Please design the outer wall panel that closes a 40 ft container's equipment room on the lane side, between the end of the container and the first door.

The panel fills a frame 3502 mm wide and 2500 mm high: a corner post on the left, a wall post on the right, and a rail above and below. All four are 160 mm deep, and their outer faces lie 2 mm inside the permitted envelope. The panel has to stay within their depth.

It is also part of the structure. The complete unit weighs an estimated 15.5 t and is lifted at its four corners, so the end of each side carries 15,500 x 9.81 / 4 = 38 kN of shear. The panel must pass this on between the rails.

Outside there is driving rain, dust and wind. The yearly need is 200 panels, one per container.

Shear alone asks for little steel: 38,000 N / (2500 x 1.6 mm) = 9.5 MPa in a 1.6 mm sheet. A flat sheet that thin and 2500 mm high would flap in the wind and buckle, so it is corrugated.

The twelve waves run upright, from rail to rail, at 278 mm pitch and 36 mm deep. Their flats alone give 142 x 1.6 x 18² / 278 = 265 mm⁴ per mm of width, against 0.34 for flat sheet. Upright waves also let rain run down.

A flat of 118 mm is left at each side, which gives a straight edge to weld to the posts. The whole profile is 37.6 mm deep, so it sits behind the frame's outer faces, and posts and rails take the knocks.

Laid flat, the waves add about 213 mm to the width, so the blank measures some 3715 x 2500 mm, and 1.6 mm coil isn't that wide either way. Three strips of S235 from 1500 mm coil are cut by laser and butt welded, with the seams upright in the flats after the fourth and the eighth wave and dressed flush. The blank is then corrugated in a press, trimmed, welded in all round and painted with the shell. At 200 a year the same press tool can work its way across the sheet, wave by wave.

CAD program (CadQuery, mm):

```python
"""Long wall."""

import math

import cadquery as cq


def row(count, pitch, middle=0):
    return [middle + (k - (count - 1) / 2) * pitch for k in range(count)]


def span(ends):
    return ends[1] - ends[0]


CORNER_L = 178
BASE_Z, TOP_Z = (30, 230), (2730, 2870)  # bottom and top rails
WALL_Z = (BASE_Z[1], TOP_Z[0])
FRONT_POSTS = (3680, 6160, 7260, 8894)
WALL_T = 1.6
WAVE, WAVE_CREST, WAVE_SLOPE, WAVE_DEPTH = 278, 72, 68, 36


def wave(width, t=0):
    """One side of a corrugated wall, t above the side with crests on y = 0, centred, with a flat at each end."""
    shift = t * math.tan(math.atan2(WAVE_DEPTH, WAVE_SLOPE) / 2)
    crest = WAVE_CREST / 2 - shift
    foot = crest + WAVE_SLOPE
    crests = row(int(width // WAVE), WAVE, width / 2)
    folds = [
        (x + dx, y + t)
        for x in crests
        for dx, y in ((-foot, WAVE_DEPTH), (-crest, 0), (crest, 0), (foot, WAVE_DEPTH))
    ]
    return [(0, WAVE_DEPTH + t), *folds, (width, WAVE_DEPTH + t)]


def corrugated_wall(width):
    """Corrugated sheet, bent at each corner to an inside radius of its thickness."""

    def bends(*levels):
        """Picks the upright edges at the given y, without those at the ends of the wall."""
        return lambda e: (
            0.001 < e.Center().x < width - 0.001
            and any(abs(e.Center().y - y) < 0.001 for y in levels)
        )

    return (
        cq.Workplane("XY")
        .polyline(wave(width) + wave(width, WALL_T)[::-1])
        .close()
        .extrude(span(WALL_Z))
        # inside of the bends
        .edges("|Z")
        .filter(bends(WALL_T, WAVE_DEPTH))
        .fillet(WALL_T)
        # outside of the bends
        .edges("|Z")
        .filter(bends(0, WAVE_DEPTH + WALL_T))
        .fillet(2 * WALL_T)
    )


result = corrugated_wall(FRONT_POSTS[0] - CORNER_L)
```
